Needed: the piece that joins a bought ball nut to the flat plate it moves, on two axes of a router.

- Datum: the screw's axis. The plate's face is parallel to it, 30 mm away.
- The nut's body is 28 mm across and up to 40 mm long behind its flange. The flange is 48 mm across, with flats 40 mm apart that lie parallel to the plate. Six M5 screws sit on a 38 mm circle at 0, 45, 135, 180, 225 and 315 degrees, measured from a line parallel to the plate.
- The plate has clearance holes for four M5 screws, 41 mm apart across the axis and 24 mm along it.
- On the side away from the plate, sensor faces pass 22 mm from the axis. Across, the room is 74 mm.
- Peak thrust 1,350 N either way.
- Wood dust, some grease.
- 600 a year.

The nut must stay square to its screw, so bore, flange face and seat belong in one solid piece. It is milled from 6061; at 600 a year a casting would still need its bore, faces and threads cut.

Thrust acts 30 mm above the seat: 1,350 x 30 = 40.5 N m. The block is 40 mm long, and tipping about its edge puts about 600 N on each of the two far M5 screws, which they hold easily. The same 40 mm covers the longest nut body.

The top lies 20 mm from the axis, level with the flange's flats, and passes the sensors with 2 mm to spare. The width of 52 mm leaves metal outside the flange screws and the seat screws. The bore is 28.1 mm with a small lead-in, so the nut slides in by hand and the flange face squares it. Flange and seat threads are 12 mm deep. The upper corners have 7 mm chamfers.

The model, in build123d:

```python
"""Nut housing."""

import math
from collections import namedtuple
from build123d import *

X_TRAVEL, Y_TRAVEL, Z_TRAVEL = 610, 1220, 153
HEAD_X = 181
GANTRY_Y = 710
X_RANGE = (-X_TRAVEL / 2 - HEAD_X, X_TRAVEL / 2 - HEAD_X)
Y_RANGE = (-535, Y_TRAVEL - 535)
Z_RANGE = (-83, Z_TRAVEL - 83)
BED_Z = 200
PLANK_T = 30
TUBE = 50
BEARER_T = 19
TUBE_TOP = BED_Z - PLANK_T - BEARER_T
PAD_T = 11
Guide = namedtuple("Guide", "rail_w rail_h screw recess width length body height gap across along thread nipple")
HG15 = Guide(15, 15, 4, (7.5, 5.3), 34, 61.4, 39.4, 28, 4.3, 26, 26, 5, (5, 5, 20))
HG20 = Guide(20, 17.5, 5, (9.5, 8.5), 44, 77.5, 50.5, 30, 4.6, 32, 36, 6, (7, 12, 24))
OVERRUN = 6  # what is left between a nut and its screw's supports at either end of the travel
AXIS_H = 30
CAP_T = 5
NUT_D = 28
NUT_FLANGE_T = 10
NUT_FLATS = 40
NUT_PCD = 38
HOUSING_W = 52
HOUSING_L = 40
X_NUT_OFFSET = 30
Y_NUT_OFFSET = -25
TAIL_T = 14
FLANGE_SCREW = 5
NUT_HOME = HOUSING_L / 2 + NUT_FLANGE_T + FLANGE_SCREW + OVERRUN + CAP_T
TAIL_GAP = NUT_HOME + HOUSING_L / 2 + OVERRUN
BEAM_Y = 825
BEAM_Z = 447
BEAM_D = 75
RAIL_SEAT = 2
BEAM_BACK = 8
CARRIAGE_Z0 = 365
CARRIAGE_WEB = 15
PITCH = {3: 0.5, 4: 0.7, 5: 0.8, 6: 1, 8: 1.25, 12: 1.75, 16: 1.5}
CLEARANCE = {3: 3.4, 4: 4.5, 5: 5.5, 6: 6.6, 8: 9}
CAP_HEAD = {3: 5.5, 4: 7, 5: 8.5, 6: 10, 8: 13}
LEAD_IN = 0.5
LEFT = (-1, 0, 0)
BACK = (0, 1, 0)
UP = (0, 0, 1)
DOWN = (0, 0, -1)
SIDES = (-1, 1)


def place(origin, x_dir, z_dir):
    return Plane(origin, x_dir=x_dir, z_dir=z_dir).location


def corners(width, height):
    return [(a * width / 2, b * height / 2) for a in SIDES for b in SIDES]


Y_SEAT_Z = TUBE_TOP - TUBE - PAD_T
CROSS_Z = Y_SEAT_Z - HG20.height
CARRIAGE_Y = BEAM_Y + RAIL_SEAT - HG15.height
X_SCREW_Y = BEAM_Y + BEAM_D - BEAM_BACK - AXIS_H
Z_SCREW_Y = CARRIAGE_Y - CARRIAGE_WEB - AXIS_H
DRIVES = [place((0, GANTRY_Y + Y_NUT_OFFSET + Y_RANGE[1] + NUT_HOME, CROSS_Z + AXIS_H), LEFT, BACK),
          place((X_NUT_OFFSET - X_TRAVEL / 2 - NUT_HOME, X_SCREW_Y, BEAM_Z), UP, LEFT),
          Pos(HEAD_X, Z_SCREW_Y, CARRIAGE_Z0 + TAIL_T + TAIL_GAP + Z_TRAVEL)]
NUTS = [p * Pos(0, 0, -NUT_HOME - off) for p, off in zip(DRIVES, (Y_RANGE[1], -X_RANGE[0], Z_RANGE[1]))]
Holes = namedtuple("Holes", "at way d depth kind blind recess cone fine", defaults=("plain", False, None, 0, 0))


def clear(m, depth, at, way, sunk=0):
    """Clearance holes for a screw, counterbored if its head is sunk."""
    return Holes(at, way, CLEARANCE[m], depth, recess=(CAP_HEAD[m] + 1, sunk) if sunk else None)


def tapped(m, depth, at, way, blind=True, fine=0):
    return Holes(at, way, m, depth, "tapped", blind, fine=fine)


def thread_pitch(holes):
    return holes.fine or PITCH[holes.d]


def facing(holes, places, onto, ahead=0):
    """Mouths and way, in the piece at onto, of holes in line with those of the pieces at places."""
    spots = [onto.inverse() * p * Plane(Vector(at) + Vector(holes.way) * ahead, z_dir=holes.way).location for p in places for at in holes.at]
    return [tuple(round(v, 3) for v in s.position) for s in spots], tuple(round(v) for v in Plane(spots[0]).z_dir)


def beneath(holes, places, onto):
    """Where screws that pass these holes enter the next piece."""
    return facing(holes, places, onto, holes.depth)


def seats(holes, places=(Location(),), raised=0):
    """The place of the screw in each hole."""
    sunk = (holes.recess[1] if holes.recess else 0) - raised
    return [p * Plane(Vector(at) + Vector(holes.way) * sunk, z_dir=-Vector(holes.way)).location for p in places for at in holes.at]


def pilot(holes):
    """Diameter and full depth of the drill."""
    if holes.kind == "tapped":
        return round(holes.d - thread_pitch(holes) + 0.01, 1), holes.depth + 3 * thread_pitch(holes) * holes.blind
    if holes.kind == "reamed":
        return round(holes.d - 0.2, 1), holes.depth + 0.55 * holes.blind
    return holes.d, holes.depth


NUT_HOLES = clear(5, NUT_FLANGE_T, [(NUT_PCD / 2 * math.cos(math.radians(a)), NUT_PCD / 2 * math.sin(math.radians(a)), HOUSING_L / 2 + NUT_FLANGE_T) for a in (-45, 0, 45, 135, 180, 225)], DOWN)
FLANGE_TAPS = tapped(5, 12, *beneath(NUT_HOLES, NUTS[:1], NUTS[0]))
HOUSING_TAPS = tapped(5, 12, [(x, -AXIS_H, z) for x, z in corners(41, 24)], BACK)


def slab(x0, x1, y0, y1, z0, z1, mode=Mode.ADD):
    with Locations(((x0 + x1) / 2, (y0 + y1) / 2, (z0 + z1) / 2)):
        Box(abs(x1 - x0), abs(y1 - y0), abs(z1 - z0), mode=mode)


def disc(d, z0, z1, at=(0, 0), mode=Mode.ADD):
    with Locations((*at, (z0 + z1) / 2)):
        Cylinder(d / 2, abs(z1 - z0), mode=mode)


def turned(*points, mode=Mode.ADD):
    """A revolve about z through (diameter, z) points."""
    with BuildSketch(Plane.XZ) as half:
        Polygon(*[(d / 2, z) for d, z in points], align=None)
    revolve(half.sketch, Axis.Z, mode=mode)


def seat(d, mouth, floor):
    """A bore along z with a lead-in at its mouth."""
    lead = math.copysign(LEAD_IN, floor - mouth)
    turned((0, mouth), (d + 2 * LEAD_IN, mouth), (d, mouth + lead), (d, floor), (0, floor), mode=Mode.SUBTRACT)


def drill(*patterns):
    for holes in patterns:
        d, depth = pilot(holes)
        with BuildPart() as tool:
            if holes.d:
                disc(holes.d, -holes.depth, 0)
            if holes.blind:
                turned((0, 0), (d, 0), (d, -depth), (0, -depth - 0.3 * d))
            if holes.recess:
                disc(holes.recess[0], -holes.recess[1], 0)
            if holes.cone:
                turned((0, 0), (holes.cone, 0), (holes.d, (holes.d - holes.cone) / 2), (0, (holes.d - holes.cone) / 2))
        with Locations(*seats(holes._replace(recess=None))):
            add(tool.part, mode=Mode.SUBTRACT)


with BuildPart() as housing:
    slab(-HOUSING_W / 2, HOUSING_W / 2, -AXIS_H, NUT_FLATS / 2, -HOUSING_L / 2, HOUSING_L / 2)
    chamfer(housing.edges().filter_by(Axis.Z).group_by(Axis.Y)[-1], 7)
    seat(NUT_D + 0.1, HOUSING_L / 2, -HOUSING_L / 2)
    drill(FLANGE_TAPS, HOUSING_TAPS)

result = housing.part
```
